An access ladder hangs on the side of a moving portal and must not touch the floor, so short arms hold its two side rails off the portal's wall. This part is one of the lower pair. It starts square on the face of a mounting plate and lies along the outer flank of a rail that is 40 mm deep, leans 7 degrees toward the wall as it rises, and has its centre 332 mm from the plate at this height. Assume that the lower pair alone carries a 1.5 kN climber, 750 N on each arm, with the bending greatest at the rail; 80 are needed a year, for indoor use.

This is a short beam with one load, so sawn square tube is enough: S235, 30 x 30 x 2 mm, cut square at both ends and welded.

The bending moment is 750 N x 332 mm = 249 N m. The section modulus is about 1,810 mm3, which gives 138 MPa, a little over half the yield stress. A 25 x 25 x 2 tube would reach 210 MPa and leave too little for a person's weight.

The length is 358 mm. The rail's far edge lies about 352 mm from the plate, so the tube crosses the whole rail and stands about 6 mm proud, which gives a fillet along both edges of the rail. Because it lies beside the rail and doesn't butt against it, the 7 degree lean needs no mitre.

CAD program (CadQuery, mm):

```python
"""Lower strut."""

import math
import cadquery as cq

BEAM_LENGTH = 4200
LADDER_FOOT = (2450, 440)
LADDER_LEAN = 7
STRUT = (30, 30, 2)
STRUT_Z = (540, 2250)
STRUT_LENGTHS = tuple(round(LADDER_FOOT[0] - (z - LADDER_FOOT[1]) * math.tan(math.radians(LADDER_LEAN)) - BEAM_LENGTH / 2 + 20) for z in STRUT_Z)

size = STRUT
length = STRUT_LENGTHS[0]

w, h, wall = size
bore = (
    cq.Workplane("XY")
    .rect(w - 2 * wall, h - 2 * wall)
    .extrude(length)
    .edges("|Z")
    .fillet(wall)
)
bar = (
    cq.Workplane("XY")
    .rect(w, h)
    .extrude(length)
    .edges("|Z")
    .fillet(2 * wall)
    .cut(bore)
)

result = bar
```
